Please design the sheet for a 200 W servo motor's stator. The finished stack is 25 mm long, and we build 3,000 motors a year.

The rotor is 30 mm over its tape and has ten poles, each giving about 0.9 T over 30°. It turns at 3,000 rpm, so the iron sees 250 Hz. Running clearance is to be 0.5 mm all round.

Twelve coils, one to a tooth, have 60 turns of 0.45 mm wire each, wound in place over 0.25 mm slot paper. The aluminium body, bored 53.91, is shrunk on with 0.09 mm of interference. A 2 mm pin in the body stands 0.8 mm into the stack's edge at 0°. End insulators have 1.5 mm pegs on a 50.2 mm circle at -30°, 30° and 180°.

With 150,000 sheets a year, a progressive die is the natural process. I take 0.5 mm M400-50A, fifty to a stack; thin insulated sheets keep eddy losses down at 250 Hz.

The interference makes the outside 54, and the clearance makes the bore 31. A tooth gathers 0.9 T over 8.1 mm of bore. At 4.2 mm wide it carries about 1.7 T, near the steel's limit, so it should be no thinner. Half of that flux goes each way round the yoke, which is 3.3 mm deep beside the teeth but only 2.6 mm behind the middle of each slot. There it carries about 1.4 T, so that is still ample.

That leaves about 23 mm² of slot for each coil side. Sixty wires hold 9.5 mm² of copper, a fill of some 40 %, which can be wound through the 2 mm slot mouths.

The 1.6 mm peg holes and the pin's groove, 2.5 wide and 1 deep, all lie behind teeth. There the tooth's root adds iron, so they pinch the flux least.

CAD program (CadQuery, mm):

```python
"""Stator lamination."""

import math
import cadquery as cq

BREAK = 0.4
SEAM = 0.1  # half the room between the pin's end and the groove's floor
SPRING_PIN_ROOM = 2.5
SLOTS, STATOR_D, STATOR_BORE = 12, 54, 31
SHEET = 0.5
TOOTH_W, TIP_BACK, YOKE_AT, SLOT_MOUTH = 4.2, 16.6, 23.6, 2
PEG_CIRCLE = 50.2
PEG_ANGLES = (-30, 30, 180)
PEG_HOLE = 1.6
STATOR_PIN_IN = 0.8


def polar(radius, degrees):
    return radius * math.cos(math.radians(degrees)), radius * math.sin(math.radians(degrees))


def turn(point, degrees):
    c, s = polar(1, degrees)
    return point[0] * c - point[1] * s, point[0] * s + point[1] * c


PEG_HOLES = [polar(PEG_CIRCLE / 2, angle) for angle in PEG_ANGLES]


def slot_outline(inset=0):
    """The corners of the slot that follows the tooth on +x, from its mouth round to its mouth; inset lines it."""
    half = 180 / SLOTS
    cos, sin = polar(1, half)
    tip, side, yoke, mouth = TIP_BACK + inset, TOOTH_W / 2 + inset, YOKE_AT - inset, SLOT_MOUTH / 2
    inner = STATOR_BORE / 2 - 1
    wall = [(u, (u * sin - mouth) / cos) for u in (inner, tip)] + [(tip, side), (yoke, side)]
    other = [turn((u, -v), 2 * half) for u, v in wall[::-1]]
    return [*wall, (yoke, yoke * sin / cos), *other]


def stator_rim():
    """The stack's outline, with the groove for the body's pin behind the tooth on +x."""
    groove = (
        cq.Workplane("XY")
        .box(2 * (STATOR_PIN_IN + 2 * SEAM), SPRING_PIN_ROOM, SHEET, centered=(True, True, False))
        .edges("|Z")
        .fillet(BREAK)
        .translate((STATOR_D / 2, 0, 0))
    )
    return cq.Workplane("XY").circle(STATOR_D / 2).extrude(SHEET).cut(groove)


bore = cq.Workplane("XY").circle(STATOR_BORE / 2).extrude(SHEET)
slot = cq.Workplane("XY").polyline(slot_outline()).close().extrude(SHEET)
pegs = cq.Workplane("XY").pushPoints(PEG_HOLES).circle(PEG_HOLE / 2).extrude(SHEET)

sheet = stator_rim().cut(bore).cut(pegs)
for i in range(SLOTS):
    sheet = sheet.cut(slot.rotate((0, 0, 0), (0, 0, 1), i * 360 / SLOTS))

result = sheet
```
